A compact air cylinder needs a rod that carries its piston's force to a tool. Distances run rearward from the tool's seating face.
- Tool: an M5 screw enters by 7 mm. Fitters hold the rod with an 8 mm spanner.
- Collar: a 10 mm guide, which starts at 5 mm when the rod is in. Its seal, 9.5 mm inside when free, is pushed on over the tool end.
- Piston, aluminium: a 10 mm socket from 36 to 44 mm, then a 7 mm hole, chamfered 0.4 mm where it starts, to its rear face at 52 mm. There the hole is countersunk to 9.2 mm, 30° a side. Nothing may stand out behind.
- An 8 x 1 mm O-ring seals the socket.
- Force: 471 N push and 353 N pull at proof pressure. Stop blows are estimated at 4.3 kN push and 2.9 kN pull.
- The air is unlubricated and may be damp.
- 50,000 are made each year.

Damp air and a bare tapped end call for stainless steel, so I use 304, turned, then ground and polished for the seal. At 9.96 mm the rod has 0.04 mm of play in its guide.

The tip is coned over 2 mm, down to 7.65 mm, so that it enters the seal without cutting it. Spanner flats, 7.95 mm across, end 4.5 mm from the tip, outside the collar, in ramps. These climb 1 mm at 30° to the axis, like the tip; at 60° they would be steep enough to catch the seal's lips, which go on first. They end 6.2 mm from the tip, still short of the seal, which starts at 8.2 mm when the rod is in. The thread runs to 8.5 mm in a 10 mm hole, deeper than the screw.

Push goes through a shoulder at 44 mm. Pull goes through a 6.97 mm spigot, drilled 5 mm at its end. That leaves a 1 mm lip, which an orbital riveter flares into the countersink with an estimated 1.3 kN; a solid end would need far more. The flared end lies 0.3 mm below the piston's face.

The O-ring's groove, 8.4 mm across, starts midway along the socket and squeezes the cord 20 percent.

CAD program (OpenSCAD, mm):

```openscad
// Rod. Its axis is z, the tool's seating face is at z = 0, and distances rearward run toward -z.

$fn = 96;
eps = 0.01;

STROKE = 20;
TRAVEL = STROKE + 0.3;  // stop to stop, with an allowance for tolerances
EDGE = 0.3;  // lead-in chamfers
ROOT_R = 0.4;  // at turned shoulders
BODY_L = 31.5 + STROKE;
REAR_WALL = 4;  // left solid: the bore is blind
BORE_DEPTH = BODY_L - REAR_WALL;
M5 = 5;
M5_CORE = 4.2;
LAND_AT = 0.5;
GUIDE_D = 10;
COLLAR_L = 10.7;
GASKET_GROOVE_W = 1.3;
PISTON_AT = LAND_AT + COLLAR_L + TRAVEL;
PISTON_L = BORE_DEPTH - PISTON_AT;
SOCKET_DEPTH = 8;
SPIGOT_HOLE = 7;
FLARE_D = 9.2;  // countersink that the rod is staked into
FLARE_ANGLE = 30;
ROD_D = GUIDE_D - 0.04;  // running fit
ROD_OUT = 4.5;
TIP_L = 2;
TIP_ANGLE = 30;
TIP_D = ROD_D - 2 * TIP_L * tan(TIP_ANGLE);
FLATS_AF = 8 - 0.05;  // for an 8 mm spanner, ISO 691
FLATS_L = 4.5;
RAMP_ANGLE = 30;
ROD_THREAD = 8.5;  // for a screw that goes 7 deep
ROD_HOLE = 10;
ROD_CSK_D = 5.2;
DRILL_POINT = 140;
SHOULDER_AT = ROD_OUT + PISTON_AT + SOCKET_DEPTH;
SPIGOT_D = SPIGOT_HOLE - 0.03;  // slip fit
ROD_GROOVE_D = 8.4;
ROD_GROOVE_AT = SHOULDER_AT - SOCKET_DEPTH / 2;
HEAD_SUNK = 0.3;  // the staked end lies below the piston's rear face
ROD_L = ROD_OUT + PISTON_AT + PISTON_L - HEAD_SUNK;
HEAD_D = FLARE_D - 2 * HEAD_SUNK * tan(FLARE_ANGLE);
HEAD_H = (HEAD_D - SPIGOT_D) / 2 / tan(FLARE_ANGLE);
HOLLOW_D = 5;  // drilled in the spigot, it leaves a 1 mm lip to flare
HOLLOW_DEPTH = 2.5;
HOLLOW_AT = ROD_L - HOLLOW_DEPTH;

function rise(length, angle) = length * tan(angle);

// The turned outside, with the gasket groove and the flared head
module turned_rod() {
    rotate_extrude()
        polygon(concat(
            [
                [0, 0],
                [TIP_D / 2, 0],
                [ROD_D / 2, -TIP_L],
                [ROD_D / 2, -ROD_GROOVE_AT],
                [ROD_GROOVE_D / 2, -ROD_GROOVE_AT],
                [ROD_GROOVE_D / 2, -ROD_GROOVE_AT - GASKET_GROOVE_W],
                [ROD_D / 2, -ROD_GROOVE_AT - GASKET_GROOVE_W],
                [ROD_D / 2, -SHOULDER_AT + EDGE],
                [ROD_D / 2 - EDGE, -SHOULDER_AT]
            ],
            [for (i = [0:12]) let (a = 90 + i * 90 / 12)
                [SPIGOT_D / 2 + ROOT_R + ROOT_R * cos(a), -SHOULDER_AT - ROOT_R + ROOT_R * sin(a)]],
            [
                [SPIGOT_D / 2, -ROD_L + HEAD_H],
                [HEAD_D / 2, -ROD_L],
                [0, -ROD_L]
            ]
        ));
}

// Spanner flats, with ramps that the rod seal rides over; RAMP_ANGLE is from the axis
module spanner_flats() {
    flat = FLATS_AF / 2;
    beyond = ROD_D;
    for (side = [0, 1])
        mirror([side, 0, 0])
            rotate([90, 0, 0])
                linear_extrude(2 * ROD_D, center = true)
                    polygon([
                        [flat, eps],
                        [flat, -FLATS_L],
                        [beyond, -FLATS_L - rise(beyond - flat, 90 - RAMP_ANGLE)],
                        [beyond, eps]
                    ]);
}

module tapped_hole() {
    rotate_extrude()
        polygon([
            [0, eps],
            [ROD_CSK_D / 2, eps],
            [ROD_CSK_D / 2, 0],
            [M5 / 2, -(ROD_CSK_D - M5) / 2],
            [M5 / 2, -ROD_THREAD],
            [M5_CORE / 2, -ROD_THREAD],
            [M5_CORE / 2, -ROD_HOLE],
            [0, -ROD_HOLE - rise(M5_CORE / 2, 90 - DRILL_POINT / 2)]
        ]);
}

// Hollow rivet end
// An orbital riveter flares the lip into the piston's countersink, with about 1.3 kN on the rod's tip
module flared_hollow() {
    flared_r = HOLLOW_D / 2 + rise(HEAD_H, FLARE_ANGLE);
    rotate_extrude()
        polygon([
            [0, -HOLLOW_AT + rise(HOLLOW_D / 2, 90 - DRILL_POINT / 2)],
            [HOLLOW_D / 2, -HOLLOW_AT],
            [HOLLOW_D / 2, -ROD_L + HEAD_H],
            [flared_r, -ROD_L],
            [flared_r, -ROD_L - eps],
            [0, -ROD_L - eps]
        ]);
}

difference() {
    turned_rod();
    spanner_flats();
    tapped_hole();
    flared_hollow();
}
```
